Users run a pipetting workstation from an 8 inch tablet on its front, and lift it off by hand to charge or clean it. Design the ledge it stands in.

The front is a flat panel 186 mm wide, leaning 6° back. Heights run up along it from its lower edge. The tablet is 122 mm wide, 206 mm high and 8 mm thick, with 8 mm corner radii, and weighs 0.32 kg. Its lower edge should stand 33 mm up, centred. The screen begins 12 mm above that edge and must stay uncovered. The tablet leaves by sliding up the panel.

The panel is 6 mm thick, with its lower front edge rounded to 5 mm, and has two 4.5 mm holes at x ±45, 20 mm up, reached from behind. The ledge must not hang below the panel. Each of the 300 instruments a year has one, and it is wiped with 70 % ethanol.

Because the panel leans back, the tablet rests against it by its own weight. The ledge only has to carry 0.32 x 9.81 = 3.1 N and keep the lower edge from slipping forward or sideways.

It is a block of 140 x 41 x 13 mm, starting 2 mm above the panel's lower edge. The panel's rounding leaves a gap behind the lowest 3 mm of the block, 1 mm wide at the bottom and closing to nothing, where dirt collects and a cloth can't reach. So the block as drawn must change: it has to start 5 mm up, where the panel is flat, and be 38 mm high (LEDGE_V = 5, LEDGE_H = 38). Its top, pocket and screws then stay where they are on the panel. A pocket 122.6 mm wide and 8.3 mm deep takes the tablet with 0.3 mm to spare at each side and in front. Its corners have the tablet's own 8 mm radius, which also suits a milling cutter. The front lip covers just 4 mm of the tablet, so 8 mm remain below the screen. The side walls rise 10 mm beside it, and the top stays open for lifting out.

Two blind holes, 5 mm wide and 7.5 mm deep, take M4 inserts for screws from behind, so the front stays smooth to wipe. The lower front edge is rounded to 10 mm. I mill it from ABS V0 and paint it, as 300 a year hardly justify a mould.

CAD program (CadQuery, mm):

```python
"""Tablet ledge, lying on its back.

Y runs up the panel from the ledge's own lower edge, 2 mm above the panel's.
Z runs outward from the panel's front face.
"""

import cadquery as cq

SIDES = (-1, 1)
LEDGE_W, LEDGE_H, LEDGE_T, LEDGE_R, LEDGE_V, LIP_V = 140, 41, 13, 10, 2, 37
TABLET_W = 122
TABLET_T = 8
TABLET_R = 8
TABLET_V = 33


def pocket(v, depth):
    return (
        cq.Workplane("XY", origin=(0, v - LEDGE_V + LEDGE_H / 2, 0))
        .rect(TABLET_W + 0.6, LEDGE_H)
        .extrude(depth)
        .edges("|Z")
        .fillet(TABLET_R)
    )


ledge = (
    cq.Workplane("XY")
    .box(LEDGE_W, LEDGE_H, LEDGE_T, centered=(True, False, False))
    .edges("|Z and >Y")
    .fillet(5)
    .faces(">Z")
    .edges("<Y")
    .fillet(LEDGE_R)
)
ledge = ledge.cut(pocket(TABLET_V, TABLET_T + 0.3)).cut(pocket(LIP_V, LEDGE_T))

inserts = (
    cq.Workplane("XY")
    .pushPoints([(s * 45, 20 - LEDGE_V) for s in SIDES])
    .circle(5 / 2)
    .extrude(7.5)
)

result = ledge.cut(inserts)
```
